- Joins a horizontal cross rail to a splayed leg in a drone's undercarriage.
- Both are laminate tubes, 16 mm outside with 1.5 mm walls. Datum: the point where their axes meet.
- The leg runs straight through and leans 24 degrees from the vertical, its top toward the aircraft's middle, in the plane of the rail. It has a 3.4 mm cross hole at the datum, square to that plane.
- The rail comes from the middle and ends 14.6 mm short of the datum. Its cross hole, parallel to the leg's, is 33.6 mm from the datum.
- M3 x 30 bolts with lock nuts are to hand.
- In a hard landing the rail presses down with up to 92 N.
- The tray's edge is 84 mm inward. Needed: 80 a year, one shape for all four corners.

Two bores at 66 degrees to each other would need a special fixture on a mill. Printed in PA12 powder, the angle costs nothing, and 80 a year don't justify a mould.

The leg's sleeve is 23 mm outside and reaches from 14 mm below the datum to 28 mm above it. The rail's sleeve is 22 mm outside and reaches 46 mm inward. Both bores are 16.3 mm, which allows for printing. The rail's bore is blind at 14.6 mm, so the rail finds its own position, and at least 1.9 mm of wall is left between it and the leg.

Bosses 9 mm across and 25 mm long give bolt heads and nuts flat seats, and leave room for the nut on a 30 mm bolt. They also lengthen the bearing: 92 N on 8.7 x 3 mm of nylon is 3.5 MPa. Chamfered mouths lead the tubes in. The part is symmetrical about the plane of the tubes, so it fits every corner.

The part in FreeCAD (millimetres):

```python
"""Rail tee."""

import FreeCAD as App
import Part
from FreeCAD import Vector
from math import radians, tan

M3_CLEAR = 3.4
PRINT_PLAY = 0.3
LEAD_IN = 0.4
SKID_Y = 208
SPLAY = 24
TUBE_D = 16
RAIL_LENGTH = 312
CORNER_D = 26
SKID_Z, RAIL_Z = CORNER_D / 2, 97
TEE_D, TEE_SLEEVE, TEE_REACH, TEE_GRIP, RAIL_BOLT_Y = 23, (-14, 28), 46, 25, 137


def leg_y(z):
    """How far a leg's axis lies from the middle at height z."""
    return SKID_Y - (z - SKID_Z) * tan(radians(SPLAY))


def half_section(outside):
    """Section of a turned piece, to be revolved about z."""
    inside = [(0, outside[0][1]), (0, outside[-1][1])]
    points = [Vector(d / 2, 0, z) for d, z in outside + inside[::-1]]
    return Part.Face(Part.makePolygon(points + points[:1]))


def socket(d, depth):
    """A flat-bottomed bore down from z = 0, with its lead-in."""
    return turned([(d, -depth), (d, -LEAD_IN), (d + 2 * LEAD_IN, 0)])


def turned(outside):
    """A turned piece."""
    return half_section(outside).revolve(Vector(0, 0, 0), Vector(0, 0, 1), 360)


def cross_cylinder(radius, length, y):
    """A cylinder along x, centred on the middle plane."""
    return Part.makeCylinder(radius, length, Vector(-length / 2, y, 0), Vector(1, 0, 0))


def make_rail_tee():
    """Its origin is where the axes of leg and rail meet; y points outward."""
    low, high = TEE_SLEEVE
    bore = TUBE_D + PRINT_PLAY
    along_leg = App.Placement(Vector(0, 0, 0), App.Rotation(Vector(1, 0, 0), SPLAY))
    along_rail = App.Placement(Vector(0, 0, 0), App.Rotation(Vector(1, 0, 0), 90))
    bolts = [0, RAIL_BOLT_Y - leg_y(RAIL_Z)]

    leg_sleeve = turned([(TEE_D - 2, low), (TEE_D, low + 1), (TEE_D, high - 2), (TEE_D - 3, high)])
    rail_sleeve = turned([(TEE_D - 1, 0), (TEE_D - 1, TEE_REACH - 1), (TEE_D - 3, TEE_REACH)])
    part = leg_sleeve.transformed(along_leg.toMatrix())
    part = part.fuse(rail_sleeve.transformed(along_rail.toMatrix())).removeSplitter()
    for y in bolts:
        part = part.fuse(cross_cylinder(4.5, TEE_GRIP, y))
    part = part.removeSplitter()

    leg_socket = socket(bore, high - low + TEE_D).translated(Vector(0, 0, high))
    rail_socket = socket(bore, TEE_REACH - leg_y(RAIL_Z) + RAIL_LENGTH / 2).translated(Vector(0, 0, TEE_REACH))
    part = part.cut(leg_socket.transformed(along_leg.toMatrix()))
    part = part.cut(rail_socket.transformed(along_rail.toMatrix()))
    for y in bolts:
        part = part.cut(cross_cylinder(M3_CLEAR / 2, TEE_GRIP + 2, y))
    return part.removeSplitter()


result = make_rail_tee()
Part.show(result)
```
